While a breaker is on, a qualified person must be able to release the door's locking hook with a screwdriver, but nobody with bare fingers; this small shaft does it, 4,000 a year. From the front of its fixed bush, a recess 7 mm across runs 3 mm deep and a 5 mm bore goes on to 12.8; the 2 mm hook plate lies from 13 to 15, has a 5 mm hole narrowed to 4.1 between two flats, and turns with the shaft through 27 degrees. When the door is pulled, the hook tilts over the cover's edge and draws the shaft backward with 263 x 5/9 = 146 N, and the door's opening ends only 3 mm to the right of the axis.

Fingers must find nothing to grip, so the 6.7 mm head lies flush in the bush's recess and has only a slot, 1.5 mm wide and deep. The door's edge hides a sliver of the head, so the screwdriver has to be slim.

Behind the head a 4.9 mm shank turns in the 5 mm bore. Its shoulder stands 0.2 mm beyond the bush, so the hook is held on the shaft without clamping the bush.

A tenon with flats 4 mm apart turns the hook. Its end is staked over the plate, 0.6 mm wider all round and 0.8 high, which needs no nut that could work loose. The 146 N shear that rim at 146/(15 x 0.8) = 12 MPa.

The part is turned from S235 bar, with slot and flats milled. This steel is soft enough to be staked without cracking. Zinc keeps rust off.

The model, in build123d:

```python
"""Defeater, lying along y. The bush's front is at y = -1, so every y here is 1 less than the depth from that front."""

from math import acos, sin, tan
from build123d import *

T = 2
CHAMFER = 0.5
PIN_PLAY = 0.1
HOOK_Y = 12
BUSH_FLANGE = (12.5, 1)
BUSH_D = 9
BUSH_RECESS = (7, 3)
DEFEATER_HEAD, DEFEATER_D, DEFEATER_FLATS, DEFEATER_SLOT = 6.7, 5, 4, (1.5, 1.5)
DEFEATER_TENON, DEFEATER_STAKE = 3.3, (1.2, 0.8)  # its length as turned; spread and height of the staked end
CUT, KEEP = Mode.SUBTRACT, Mode.INTERSECT
THROUGH = 400


def front(y=0):
    """Sketch in x and z; extrudes toward -y."""
    return Plane.XZ.offset(-y)


def outline(corners, mode=Mode.ADD):
    """A polygon; a third number rounds that corner."""
    if sum(a[0] * b[1] - a[1] * b[0] for a, b in zip(corners, corners[1:] + corners[:1])) < 0:
        corners = corners[::-1]
    points, ends, edges = [Vector(c[0], c[1]) for c in corners], [], []
    for k, (corner, p) in enumerate(zip(corners, points)):
        radius = corner[2] if len(corner) > 2 else 0
        if not radius:
            ends.append((p, p))
            continue
        a, b = (points[k - 1] - p).normalized(), (points[(k + 1) % len(points)] - p).normalized()
        half = acos(a.dot(b)) / 2
        ends.append((p + a * radius / tan(half), p + b * radius / tan(half)))
        edges.append(Edge.make_three_point_arc(ends[-1][0], p + (a + b).normalized() * (radius / sin(half) - radius), ends[-1][1]))
    edges += [Edge.make_line(ends[k - 1][1], e[0]) for k, e in enumerate(ends) if (ends[k - 1][1] - e[0]).length > 1e-6]
    face = Face(Wire.combine(edges)[0])
    add(face if face.normal_at().Z > 0 else -face, mode=mode)


def discs(d, centres=((0, 0),), mode=Mode.ADD):
    with Locations(*centres):
        Circle(d / 2, mode=mode)


def pierce(reach=THROUGH):
    """Cuts the last sketch through, to both sides."""
    extrude(amount=reach, both=True, mode=CUT)


staked = True

head, shank, (spread, height) = DEFEATER_HEAD / 2, (DEFEATER_D - PIN_PLAY) / 2, DEFEATER_STAKE
face, seat = -BUSH_FLANGE[1], BUSH_RECESS[1] - BUSH_FLANGE[1]
with BuildPart() as defeater:
    with BuildSketch():
        outline([(0, face), (head - CHAMFER, face), (head, face + CHAMFER), (head, seat), (shank, seat), (shank, HOOK_Y), (0, HOOK_Y)])
    revolve(axis=Axis.Y)
    with BuildSketch(front(face)):
        Rectangle(DEFEATER_SLOT[0], BUSH_D)
    pierce(DEFEATER_SLOT[1])
    # A tenon with two flats turns the hook; its end is staked over it
    for y, more, length in [(HOOK_Y, 0, T), (HOOK_Y + T, spread, height)] if staked else [(HOOK_Y, 0, DEFEATER_TENON)]:
        with BuildSketch(front(y)):
            discs(2 * shank + more)
            Rectangle(DEFEATER_FLATS + more, BUSH_D, mode=KEEP)
        extrude(amount=-length)

result = defeater.part
```
